In a small sealed gearbox that turns a paddle in a pool machine, a motor's worm drives this gear on the output shaft.
- Ratio 20 to 1.
- Worm: brass, two starts, right-handed, normal module 0.8, pressure angle 20 degrees, lead angle 15 degrees, 7.8 mm outside. Its axis crosses at right angles, 19.76 mm from the shaft's.
- Shaft: a 7.5 mm collar with a flat 3.15 mm from the axis. From the worm's plane, the flat runs 3.5 mm outward to a step and 8.5 mm inward to a bearing's face.
- Housing: 20 mm free radius, but 18.1 mm beside the worm's bearing.
- Output torque 0.06 N m running, 0.20 N m when jammed, both ways, at up to 210 rpm.
- Greased once, for life. The centres may be 0.3 mm out.
- 60,000 a year.

Twenty to one on a two-start worm means 40 teeth. With the worm's 15 degree lead, they are helical at 15 degrees on a pitch circle of 33.1 mm. A jam puts 0.20 / 0.0166 = 12 N on the teeth. The wheel isn't hollowed to fit round the worm, so they touch at a point, and the load spreads over only about 3.6 mm of the 6 mm face, twice the tooth's height. At a root 1.5 mm thick that is 6 x 12 x 1.8 / (3.6 x 1.5²) = 16 MPa, still easy for acetal, which also runs well on brass.

The blank is injection moulded and the teeth are then hobbed true to the bore, because moulded teeth would add shrinkage errors to centres that already vary. Centres 0.3 mm too close take up 2 x 0.3 x tan 20 = 0.22 mm of backlash. The teeth are cut with 0.2 mm, and the centres, 0.1 mm wider than the pitch circles, add 0.07 mm, so 0.05 mm is left. The 0.3 mm between tips and roots is then just used up, so 0.3 mm is the limit.

The rim is moulded 3.4 mm thick, and hobbing leaves 1.6 mm under the teeth. It stands on a 2.6 mm web, so it shrinks more than the rest, but the teeth are cut after that. The web also sets first and would cut the rim off from a gate at the hub. So the mould must be gated on the rim's end face and hold its pressure until the rim has set, or the hob will open voids. The hub is 11.4 mm long. It is pressed on the collar with 0.09 mm of interference, up to the step, and stops 0.6 mm short of the bearing. A flat in its bore carries the torque, so the press fit only has to hold it endways.

The model, in CadQuery:

```python
"""Worm wheel. Helical, with a tooth toward the worm in the middle of its face.

The shaft's axis is z, which points outward. The worm's plane is z = -19, and the worm lies toward -y.
"""

import math
import cadquery as cq

THIN = 2.0  # wall of the hub
DRAFT = 1.0
MODULE = 0.8
PRESSURE_ANGLE = 20
BACKLASH = 0.2
WHEEL_TEETH = 40
HELIX = 15
GEAR_FACE = 6
GEAR_Z = -19
WHEEL_PITCH_D = MODULE * WHEEL_TEETH / math.cos(math.radians(HELIX))
WHEEL_LEAD = math.pi * WHEEL_PITCH_D / math.tan(math.radians(HELIX))
WORM_PITCH = math.pi * WHEEL_PITCH_D / WHEEL_TEETH
BEARING = (6, 13, 5)
BACK_BEARING_Z = -32.5
COLLAR_D, COLLAR_FLAT, COLLAR_STEP = 7.5, 3.15, -15.5  # carries the worm wheel


def d_bore(d, flat, depth):
    """A round with a flat toward +y, from z = 0 down."""
    x = math.sqrt((d / 2) ** 2 - flat**2)
    return cq.Workplane("XY").moveTo(-x, flat).threePointArc((0, -d / 2), (x, flat)).close().extrude(-depth)


def wheel_blank():
    """The worm wheel as moulded: a rim on a web, and a hub that is pressed on the shaft's collar and keyed by its flat."""
    outer = WHEEL_PITCH_D / 2 + MODULE
    inner = WHEEL_PITCH_D / 2 - 1.25 * MODULE - 1.6
    hub = COLLAR_D / 2 + THIN
    slope = math.tan(math.radians(DRAFT))
    top, bottom = COLLAR_STEP, BACK_BEARING_Z + BEARING[2] + 0.6
    web_top, web_bottom = GEAR_Z + 1.3, GEAR_Z - 1.3
    rim_top, rim_bottom = GEAR_Z + GEAR_FACE / 2, GEAR_Z - GEAR_FACE / 2
    profile = [
        (0, top),
        (hub, top),
        (hub + (top - web_top) * slope, web_top),
        (inner, web_top),
        (inner, rim_top),
        (outer, rim_top),
        (outer, rim_bottom),
        (inner, rim_bottom),
        (inner, web_bottom),
        (hub + (web_bottom - bottom) * slope, web_bottom),
        (hub, bottom),
        (0, bottom),
    ]
    blank = cq.Workplane("XZ").polyline(profile).close().revolve(360, (0, 0), (0, 1))
    return blank.cut(d_bore(COLLAR_D - 0.09, COLLAR_FLAT, -BACK_BEARING_Z))


pitch, slant, reach = WHEEL_PITCH_D / 2, math.radians(HELIX), GEAR_FACE / 2 + 0.5
base = pitch * math.cos(math.atan(math.tan(math.radians(PRESSURE_ANGLE)) / math.cos(slant)))
radii = (pitch - 1.25 * MODULE, pitch, pitch + 1.1 * MODULE)
involute = lambda r: math.tan(math.acos(base / r)) - math.acos(base / r)
half = [(WORM_PITCH / 2 + BACKLASH) / WHEEL_PITCH_D - involute(pitch) + involute(r) for r in radii]
twist = 360 * reach / WHEEL_LEAD


def flank(side):
    angles = [side * a - math.radians(twist) for a in half]
    return [(r * math.cos(a), r * math.sin(a)) for r, a in zip(radii, angles)]


left, right = flank(1), flank(-1)
gap = (
    cq.Workplane("XY", origin=(0, 0, GEAR_Z - reach))
    .moveTo(*left[0])
    .threePointArc(left[1], left[2])
    .lineTo(*right[2])
    .threePointArc(right[1], right[0])
    .close()
    .twistExtrude(2 * reach, 2 * twist, combine=False)
)
gaps = cq.Workplane("XY").newObject(
    [gap.rotate((0, 0, 0), (0, 0, 1), (k + 0.5) * 360 / WHEEL_TEETH - 90).val() for k in range(WHEEL_TEETH)]
)

result = wheel_blank().cut(gaps)
```
